- Job: the left-hand pivot of a robot arm's shoulder, and again of its elbow. It supports a swinging hub from a fixed cheek and lets the cables through its middle.
- Datum: the cheek's outer face. The cheek is 6 mm thick, with a 48 H7 bore and a flat seat of 34 mm radius round it.
- On one side a boss cuts into that seat. Its wall is 28.5 mm from the axis and 11 mm high.
- Bearing: 45 × 58 × 7 mm, pressed into the hub, from 7 to 14 mm inward of the datum. The far side of the hub is already located endwise, so this bearing must be free to slide.
- A cable liner of 38.9 mm outside diameter goes through the pivot.
- Load: 1.6 kN radial at the bearing when the base axis accelerates hardest. The hub swings up to 276°.
- Dry, indoors; 3,000 a year.

The pivot has to be hollow, concentric and free endwise, so it is a flanged sleeve turned from C45. Its 47.97 mm pilot and 44.98 mm bearing seat are cut in one chucking, which keeps them on one axis.

The pilot is as long as the cheek is thick, 6 mm. The bearing's inner ring slides on the seat and stays 1 mm clear of the shoulder, so the sleeve never pushes the hub sideways.

A 39 mm bore takes the liner and leaves a 3 mm wall. With 1.6 kN acting 4.5 mm from the shoulder, bending there is 7,200 N mm / 3,885 mm³, about 2 MPa, so the bore can be this large.

The 66 mm flange is 3 mm thick and held by four M4 screws on a 57 mm circle. One side is milled flat at 27.5 mm from the axis, which passes the boss by 1 mm. A film of oil protects it indoors without building up on the fits.

The part in CadQuery (millimetres):

```python
"""Trunnion."""

import cadquery as cq

EDGE = 0.3  # broken edge of turned pieces
CLEAR = 4.5  # M4 clearance

TRUNNION_D, TRUNNION_FLAT = 48, 27.5
TRUNNION_T = 3

bearing_r = 44.98 / 2  # the support bearing floats on it, 1 clear of the shoulder
spigot_r = (TRUNNION_D - 0.03) / 2
flange_r = 66 / 2
bore_r = 39 / 2

# half section (radius, z), with each standing edge broken
outside = [
    (bearing_r - EDGE, -14),
    (bearing_r, -14 + EDGE),
    (bearing_r, -6),
    (spigot_r - EDGE, -6),
    (spigot_r, -6 + EDGE),
    (spigot_r, 0),
    (flange_r - EDGE, 0),
    (flange_r, EDGE),
    (flange_r, TRUNNION_T - EDGE),
    (flange_r - EDGE, TRUNNION_T),
]
inside = [
    (bore_r + EDGE, -14),
    (bore_r, -14 + EDGE),
    (bore_r, TRUNNION_T - EDGE),
    (bore_r + EDGE, TRUNNION_T),
]

piece = (
    cq.Workplane("XZ")
    .polyline(outside + inside[::-1])
    .close()
    .revolve(360, (0, 0, 0), (0, 1, 0))
)

# flange screws
screws = (
    cq.Workplane("XY")
    .polarArray(57 / 2, 45, 360, 4)
    .circle(CLEAR / 2)
    .extrude(TRUNNION_T)
)
piece = piece.cut(screws)

# flat on the flange
flat = (
    cq.Workplane("XY", origin=(0, TRUNNION_FLAT, -0.5))
    .box(52, 14.5, TRUNNION_T + 0.5, centered=(True, False, False))
)
piece = piece.cut(flat)

result = piece
```
